We need a protector for the arm ends of a quadcopter that is also its landing foot. This hand goes on two of the four arms: 6,000 a year.

Datum: the ground under the motor axis, x outward along the arm, z up. The arm lies from z = 12 to 18. Its end runs through (−17, 5.5), (−8, 11.3), (0, 11.4), (19, 18.2), (22, 15.7), (10, 1), (14.3, −9.7), (12, −13), (9, −13.3), (−1, −10.2), (−8, −10.6) and (−13, −5.5), with 2 mm corners. Beyond that it continues inward, 11 mm wide.

Four M3 × 10 button screws, heads 5.7 mm across, come from below on a 19 mm circle at 45° to x. They hold the motor, whose thread runs from z = 18 to 22.2. The motor must stay tight whatever the guard does.

One foot may take the whole craft's 15 N on landing, on gravel or sand.

Knocks and gravel call for something that yields and recovers, so the guard is moulded in TPU. A 1.4 mm wall follows the arm's end, with 0.1 mm of play at the bottom and 0.2 mm at the top, and finishes level with the arm's top.

A soft layer under every screw would let the motor work loose. Two of the four heads therefore pass through wide holes and bear on the arm itself. The other two hold the guard, with 1 mm of TPU under their heads, and still reach 3 mm into the motor's thread.

The foot is an eight-sided cone, widening from 4.8 mm radius at the ground to 11 mm under the 1.8 mm floor. It is hollow from above to avoid a thick lump, with a 2.5 mm sole. The craft's 15 N makes about 0.2 MPa there.

Walls have 1° of draft. The three faces where the arm leaves lean 3°, because the mould's halves shut against each other there.

CAD program (build123d, mm):

```python
"""Guard A."""

import math
from build123d import *

ARM_T = 6
ARM_W = 11
ARM_Z = 12
MIDDLE_Z = ARM_Z + ARM_T
M3_CLEAR = 3.2
DRAFT, SHUT_OFF = 1, 3  # of a moulded wall, and where steel shuts on steel
LEAN, SHUT_LEAN = math.tan(math.radians(DRAFT)), math.tan(math.radians(SHUT_OFF))
ARM_TIP = [(-17, 5.5), (-8, 11.3), (0, 11.4), (19, 18.2), (22, 15.7), (10, 1), (14.3, -9.7), (12, -13), (9, -13.3), (-1, -10.2), (-8, -10.6), (-13, -5.5)]
MOTOR_PCD = 19  # four M3, the usual pattern of 28 mm motors
GUARD_WALL, GUARD_FLOOR, GUARD_PLAY, GUARD_BEVEL = 1.5, 1.8, 0.1, 0.6
GUARD_SEAT, CLAMP_SCREWS, GUARD_SCREWS = 1, (135, 315), (45, 225)
FOOT_TOP, FOOT_SOLE, FOOT_WALL, FOOT_CORE, HEAD_ROOM = 11, 4.8, 2.5, (2.2, 4.8), 6.4


def outline(points, radius=0, plane=Plane.XY):
    """A polygon with rounded corners."""
    area = sum(a[0] * b[1] - b[0] * a[1] for a, b in zip(points, [*points[1:], points[0]]))
    with BuildSketch(plane) as sketch:
        Polygon(*(points if area > 0 else points[::-1]), align=None)
        if radius:
            fillet(sketch.vertices(), radius)
    return sketch.sketch


def inset(points, by):
    """The closed outline moved inward; by is one distance, or one for each side."""
    sides = list(zip(points, [*points[1:], points[0]]))
    sense = math.copysign(1, sum(a[0] * b[1] - b[0] * a[1] for a, b in sides))
    ways = [(Vector(b) - Vector(a)).normalized() for a, b in sides]
    by, moved = by if isinstance(by, list) else [by] * len(points), []
    for k, here in enumerate(points):
        a, b = ways[k - 1], ways[k]
        shift = (b * by[k - 1] - a * by[k]) * (sense / a.cross(b).Z) if abs(a.cross(b).Z) > 1e-6 else Vector(-a.Y, a.X) * (sense * by[k])
        moved.append((here[0] + shift.X, here[1] + shift.Y))
    return moved


def drafted(points, start, end, plane=Plane.XY, radius=0, grow=False, slope=LEAN):
    """The two sections of a wall that has its size at start and leans in (or out) toward end."""
    lean = abs(end - start) * slope * (-1 if grow else 1)
    return [outline(points, radius, plane.offset(start)), outline(inset(points, lean), radius, plane.offset(end))]


def polar(radius, degrees, centre=(0, 0)):
    return centre[0] + radius * math.cos(math.radians(degrees)), centre[1] + radius * math.sin(math.radians(degrees))


MOTOR_HEADS = {**dict.fromkeys(CLAMP_SCREWS, ARM_Z), **dict.fromkeys(GUARD_SCREWS, ARM_Z - GUARD_SEAT)}  # angle: height of the head's face
BOTTOM = (Align.CENTER, Align.CENTER, Align.MIN)


def guard_edge():
    """The guard's outline: the arm's tip and a wall, cut off where the arm leaves."""
    rim = inset(ARM_TIP, -GUARD_WALL - GUARD_PLAY)
    along = lambda a, b, f: (a[0] + (b[0] - a[0]) * f, a[1] + (b[1] - a[1]) * f)
    return [(-14.3, 9.2), *rim[1:-1], along(rim[-2], rim[-1], 0.4), (-11.6, -6.4), (-13, -2)]


def guard_rim(z, by=0):
    """The guard's section at a height. The mould's halves shut across the three sides where the arm leaves, so these lean more."""
    leans = [LEAN] * (len(guard_edge()) - 3) + [SHUT_LEAN] * 3
    return outline(inset(guard_edge(), [by + (MIDDLE_Z - GUARD_BEVEL - z) * lean for lean in leans]), 1.5, Plane.XY.offset(z))


floor = ARM_Z - GUARD_FLOOR
seat = inset([*ARM_TIP, (-30, -ARM_W / 2), (-30, ARM_W / 2)], -GUARD_PLAY)
with BuildPart() as part:
    loft([guard_rim(MIDDLE_Z, GUARD_BEVEL), guard_rim(MIDDLE_Z - GUARD_BEVEL), guard_rim(floor + GUARD_BEVEL), guard_rim(floor, GUARD_BEVEL)], ruled=True)
    loft(drafted(seat, ARM_Z, MIDDLE_Z + 1, radius=1.5, grow=True), ruled=True, mode=Mode.SUBTRACT)
    loft([outline([polar(r, 22.5 + 45 * k) for k in range(8)], plane=Plane.XY.offset(z)) for r, z in ((FOOT_SOLE, 0), (FOOT_TOP, floor))], ruled=True)
    with Locations((0, 0, FOOT_WALL)):
        Cone(*FOOT_CORE, ARM_Z - FOOT_WALL, align=BOTTOM, mode=Mode.SUBTRACT)
    for angle, head in MOTOR_HEADS.items():
        with Locations(polar(MOTOR_PCD / 2, angle)):
            Cone(HEAD_ROOM / 2 + 0.3, HEAD_ROOM / 2, head, align=BOTTOM, mode=Mode.SUBTRACT)
            Cylinder(M3_CLEAR / 2, ARM_Z, align=BOTTOM, mode=Mode.SUBTRACT)

result = part.part
```
